In a small linear actuator this screw turns at 630 rpm and moves a bronze nut by 30 mm. Positions run forward from the rear thrust bearing's front face.

- Rear bush: 3.0 mm bore, from -4.7 to -3.0. A fixed screw tip may reach -4.7.
- Rear thrust bearing: 3 mm bore, 2.8 mm high, ending at 0.
- Gear: 5.0 mm bore, 2 mm wide, from 0.1 to 2.1. It brings 58 mN m, 86 in a jam.
- Front thrust bearing: 4 mm bore, 2.5 to 6.0. Front bush: 4.0 mm bore, to 7.4. Both go on over the thread.
- Nut: trapezoidal thread, 4 mm, 1 mm lead, 4.2 mm long. Its rear face moves from 8.0 to 38.0, and 0.5 mm further at each end.
- A rod with a 4.2 mm bore surrounds the front; the bore narrows at 43.6 at worst.
- Axial load 128 N both ways, 190 N in a jam. At peak load the nut also bends the screw at the front bush with up to 0.3 N m. 5,000 a year.

I turn the screw from 303 stainless, which cuts cleanly and resists damp. The far end is centred for a tailstock, because the thread is slender.

Sizes step so that each piece can reach its seat. The thread's crests are 3.94 mm and pass the 4 mm front bearing and bush. The journals are 2.97 and 3.97 mm, with 0.03 mm of play. Between them stands a 5.02 mm seat that the gear is pressed on, and a 5.8 mm collar that stops it. The seat's rear face and the collar's front face meet the two bearings, so thrust never passes through the gear.

A relief 1.6 mm wide lets the thread run out. At 2.9 mm across it is the weakest section: 0.3 N m of bending makes 125 MPa, and a jam about 217 with its thrust and torque, under the 400 or so at which cold-drawn 303 bar of this size yields; the bar must be cold-drawn. But the screw turns under that bending, so the 125 MPa reverses at every turn. Sharp corners in the relief can more than double it, past the 240 or so that 303 bears for long. So both corners have a 0.2 mm radius, which holds the peak to about 230; a larger one at the rear would foul the nut at its stop. Even this one clears the nut's 3.0 mm bore there by only 0.02 mm, so I ask the nut's designer for a 0.2 mm countersink at its rear. The screw ends at 43.3, 0.3 mm short of the rod's narrowing, and keeps the nut's thread covered at full stroke.

CAD program (build123d, mm):

```python
"""Lead screw. Its rear end lies on z = 0, which is -4.5 in the brief, and z runs forward.

Names that end in _X are places along the actuator's case, where the brief's zero lies at 7.1.
"""

import math
from build123d import *

LEAD_IN = 0.3
PLATE_X = 14.6
MOUNT_FLOOR_X = -1
MOUNT_THREAD_L = 3.4
END_PLAY = 0.1
OUTPUT_X, OUTPUT_W = 7.2, 2
REAR_THRUST, FRONT_THRUST = (3, 6, 2.8), (4, 8, 3.5)  # bore, outside, height; the rear one takes the push, the front one the pull
SCREW_D, LEAD, CREST_D, CORE_D, THREAD_ANGLE, THREAD_ROOT_W = 4, 1, 3.94, 2.9, 30, 0.35  # Tr 4 x 1; its crests pass the front bush
SCREW_END_X, SEAT_D, SCREW_COLLAR_D, SCREW_COLLAR_L, RELIEF_W = 50.4, 5, 5.8, 0.4, 1.6
GROOVE_D = 2.92  # the thread runs out just clear of its relief
RELIEF_R = 0.2  # in the relief's corners, against fatigue: the screw turns under bending
JOURNAL_PLAY, SEAT_PRESS = 0.03, 0.02  # off the screw's journals; on its seat for the output gear, which the collar holds square
FRONT_THRUST_X = OUTPUT_X + OUTPUT_W + SCREW_COLLAR_L
SCREW_X = MOUNT_FLOOR_X + MOUNT_THREAD_L + 2 * END_PLAY


def outline(plane, points, radius=0):
    anticlockwise = sum(a[0] * b[1] - a[1] * b[0] for a, b in zip(points, points[1:] + points[:1])) > 0
    with BuildSketch(plane) as sketch:
        Polygon(*(points if anticlockwise else points[::-1]), align=None)
        if radius:
            fillet(sketch.vertices(), radius)
    return sketch.sketch


def turned(points):
    """Half section (radius, z) of a round piece."""
    return outline(Plane.XZ, points)


SEAT_Z, COLLAR_Z, JOURNAL_Z = OUTPUT_X - END_PLAY - SCREW_X, OUTPUT_X + OUTPUT_W - SCREW_X, FRONT_THRUST_X - SCREW_X
RELIEF_Z, SCREW_L = PLATE_X - END_PLAY - SCREW_X, SCREW_END_X - SCREW_X
THREAD_Z = RELIEF_Z + RELIEF_W / 2  # where the groove begins
CENTRE_D = 1.2  # centre hole


def thread_turn(root, mouth, z):
    """One turn of the trapezoidal groove, between the radii of its root and its mouth."""
    narrow = THREAD_ROOT_W / 2
    wide = narrow + abs(mouth - root) * math.tan(math.radians(THREAD_ANGLE / 2))
    with BuildPart() as groove:
        with BuildLine() as path:
            Helix(LEAD, LEAD, mouth, center=(0, 0, z))
        sweep(turned([(root, z - narrow), (mouth, z - wide), (mouth, z + wide), (root, z + narrow)]), path.line, is_frenet=True)
    return groove.part


rear, front = (REAR_THRUST[0] - JOURNAL_PLAY) / 2, (FRONT_THRUST[0] - JOURNAL_PLAY) / 2
seat, crest, core, collar = (SEAT_D + SEAT_PRESS) / 2, CREST_D / 2, CORE_D / 2, SCREW_COLLAR_D / 2
section = [(0, 0), (rear - LEAD_IN, 0), (rear, LEAD_IN), (rear, SEAT_Z), (seat, SEAT_Z), (seat, COLLAR_Z), (collar, COLLAR_Z), (collar, JOURNAL_Z), (front, JOURNAL_Z), (front, RELIEF_Z),
           (core, RELIEF_Z), (core, RELIEF_Z + RELIEF_W), (crest, RELIEF_Z + RELIEF_W), (crest, SCREW_L - crest + core), (core, SCREW_L), (CENTRE_D / 2, SCREW_L), (0, SCREW_L - CENTRE_D / 2 / math.tan(math.radians(30)))]
groove = thread_turn(GROOVE_D / 2, SCREW_D / 2, THREAD_Z)
with BuildPart() as screw:
    revolve(turned(section), Axis.Z)
    fillet([e for e in screw.edges().filter_by(GeomType.CIRCLE) if e.radius < crest - END_PLAY and JOURNAL_Z < e.center().Z < THREAD_Z + LEAD], RELIEF_R)
    for turn in range(math.ceil((SCREW_L - THREAD_Z) / LEAD) + 1):
        with Locations((0, 0, turn * LEAD)):
            add(groove, mode=Mode.SUBTRACT)

result = screw.part
```
